Inside a sander's cloth dust bag something must keep the bag from collapsing, let air and dust through freely, and hold the bag's open end in its collar against snags of 40 N. The datum is the collar's outer rim. Going in, the collar's bore is 47.6 mm across, with a shallow groove of 48.1 mm whose outer edge is 6.5 mm deep; beyond the groove the bore narrows to 46.6 mm at 11 mm. The cloth is 0.8 mm thick and its hem reaches 6 mm into the collar. Going out, the bag swells to about 70 mm across and its closed end is 85 mm from the rim. One goes in each of 100,000 tools a year.

One moulding can do both jobs: a ring for the hem and a light cage for the bag. Polypropylene is tough and gives enough to snap in, and the part is injection moulded along its axis.

The ring's rim is 48.2 mm across and is squeezed by 0.28 mm on the radius, about 1%, as it passes the mouth into the groove. Behind the rim the ring steps down to 46.4 mm. That leaves 0.6 mm for 0.8 mm of cloth, so the hem is jammed all round without glue. Its hold at 40 N is to be tested.

Four slats run on from the ring to 84.5 mm beyond the collar, where they meet in a cross 24 mm wide that holds the bag's end out. They are about 2 mm thick, and 7 mm wide at the ring, narrowing to 5.3 mm so that the steel between them draws out. Over most of their length they stand well inside the cloth, which stays free to filter.

CAD program (FreeCAD, mm):

```python
"""Bag frame. Its axis is x, which runs out of the collar; the collar's outer rim is at x = 88."""

import math

import FreeCAD as App
import Part
from FreeCAD import Vector

DRAFT = 0.6
COLLAR_MOUTH = 23.8
BARB = 0.28
CLOTH_T, HEM_X, HEM_SQUEEZE = 0.8, 82, 0.2
FRAME_X, FRAME_STEP, FRAME_RING, FRAME_END, FRAME_TIP, FRAME_T, FRAME_BOW, SLAT_W = 78.5, HEM_X - 0.5, 90, 172.5, 12, 2, 1.5, 7


def bowed(ring_profile, end, tip):
    """A ring that runs on into a bowed taper."""
    ring = [Vector(x, r, 0) for x, r in ring_profile]
    start, stop = ring[-1], Vector(end, tip, 0)
    chord = stop - start
    outward = Vector(-chord.y, chord.x, 0).normalize()
    middle = (start + stop) * 0.5 + outward * FRAME_BOW
    bow = Part.Arc(start, middle, stop).toShape()
    rest = Part.makePolygon([stop, Vector(end, 0, 0), Vector(FRAME_X, 0, 0)] + ring)
    profile = Part.Face(Part.Wire([bow] + rest.Edges))
    return profile.revolve(Vector(0, 0, 0), Vector(1, 0, 0), 360)


def frame_core():
    r = COLLAR_MOUTH - CLOTH_T - FRAME_T
    return bowed([(FRAME_X, r), (FRAME_RING, r - 0.2)], FRAME_END - FRAME_T, FRAME_TIP - FRAME_T + 0.5)


def square(x, centre, side):
    """A square outline across the axis, centred at y = z = centre."""
    a, b = centre - side / 2, centre + side / 2
    return Part.makePolygon([Vector(x, a, a), Vector(x, b, a), Vector(x, b, b), Vector(x, a, b), Vector(x, a, a)])


def frame_form():
    hem, barb = COLLAR_MOUTH - CLOTH_T + HEM_SQUEEZE, COLLAR_MOUTH + BARB
    form = bowed([(FRAME_X, COLLAR_MOUTH - 0.2), (FRAME_STEP - 1, barb - 0.02), (FRAME_STEP, barb), (FRAME_STEP, hem), (FRAME_RING, hem - 0.1)], FRAME_END, FRAME_TIP)

    # windows between the slats
    centre = (30 + SLAT_W) / 2
    length = FRAME_END - FRAME_RING
    far_side = 30 + 2 * length * math.tan(math.radians(DRAFT))
    window = Part.makeLoft(
        [square(FRAME_RING + 1, centre, 30), square(FRAME_RING + 1 + length, centre, far_side)],
        True,
    )
    for i in range(4):
        form = form.cut(window.rotated(Vector(0, 0, 0), Vector(1, 0, 0), 90 * i))
    return form


result = frame_form().cut(frame_core())
Part.show(result)
```
